A grinder's disc carries three diamond shoes and hangs from a rubber disc that lets it follow the floor. Radii are from the disc's centre.

- Shoes: centres at 105 mm radius, 120° apart; outer corners reach 138 mm. Each has three 6 mm pins, 6 mm long, on a 21 mm radius about its own centre. A 25 × 5 mm magnet with an M4 countersunk screw holds it.
- Polishing holders need 44 × 14 mm openings midway between the shoes, at 105 mm.
- Above, at 47 mm radius: three M10 bolts come down in line with the shoes and reach 10 mm into the plate. Between them three bolts go up into the rubber disc; their heads are 22.3 mm wide and 9.2 mm high, and must not stand out below.
- Round the centre, a spring 40 mm across and 33 mm inside presses down on the plate.
- Neighbouring discs turn 331 mm away.
- 40 N m, peaks of 60 N m; 750 N down; slurry. 1,200 a year.

The plate has to cover the shoes' corners at 138 mm, so it is 280 mm across. That leaves 51 mm to the next disc.

Its thickness follows from the bolts. At 12 mm, the 9.2 mm heads sit 2.8 mm inside their 30 mm windows, and the M10 threads have their 10 mm of engagement. A 5 mm magnet pocket still leaves 7 mm of plate behind it.

Mild steel S235 is strong enough and gives the magnets an iron backing, which raises their pull. The outline, windows and openings are laser-cut. Threads and the nine 6.2 mm pin holes are drilled in a jig: the pins, not the magnets, take the grinding force, so their position counts. The magnet pockets are milled to 25.5 mm.

A 20 mm hole is left in the centre; it stays within the spring's 33 mm, so the spring keeps its full seat. Zinc protects the plate; paint would soon be scraped off by the shoes.

CAD program (build123d, mm):

```python
"""Tool plate."""

import math
from build123d import *

DISC_D = 280
DISC_T = 12
SHOE_R, SHOE_PIN_R, MAGNET_D, MAGNET_T = 105, 21, 25, 5
FLEX_BOLT_R = 47
BOLT_WINDOW = 30
LOW = (Align.CENTER, Align.CENTER, Align.MIN)


def polar(r, angle, about=(0, 0)):
    return about[0] + r * math.cos(math.radians(angle)), about[1] + r * math.sin(math.radians(angle))


def circle_of(r, count, first=0):
    return [polar(r, first + 360 / count * k) for k in range(count)]


HUB_BOLTS, DISC_BOLTS, SHOES = circle_of(FLEX_BOLT_R, 3, 60), circle_of(FLEX_BOLT_R, 3), circle_of(SHOE_R, 3)
SHOE_PINS = [polar(SHOE_PIN_R, 120 * k + a, shoe) for k, shoe in enumerate(SHOES) for a in (0, 120, 240)]

with BuildPart() as plate:
    with BuildSketch():
        Circle(DISC_D / 2)
        with PolarLocations(SHOE_R, 3, 60):
            RectangleRounded(44, 14, 4, mode=Mode.SUBTRACT)  # takes the tongue of a pad holder
        for places, d in (([(0, 0)], 20), (HUB_BOLTS, BOLT_WINDOW), (DISC_BOLTS, 10), (SHOE_PINS, 6.2), (SHOES, 4)):
            with Locations(*places):
                Circle(d / 2, mode=Mode.SUBTRACT)
    extrude(amount=DISC_T)
    with Locations(*SHOES):
        Cylinder(MAGNET_D / 2 + 0.25, MAGNET_T, align=LOW, mode=Mode.SUBTRACT)

result = plate.part
```
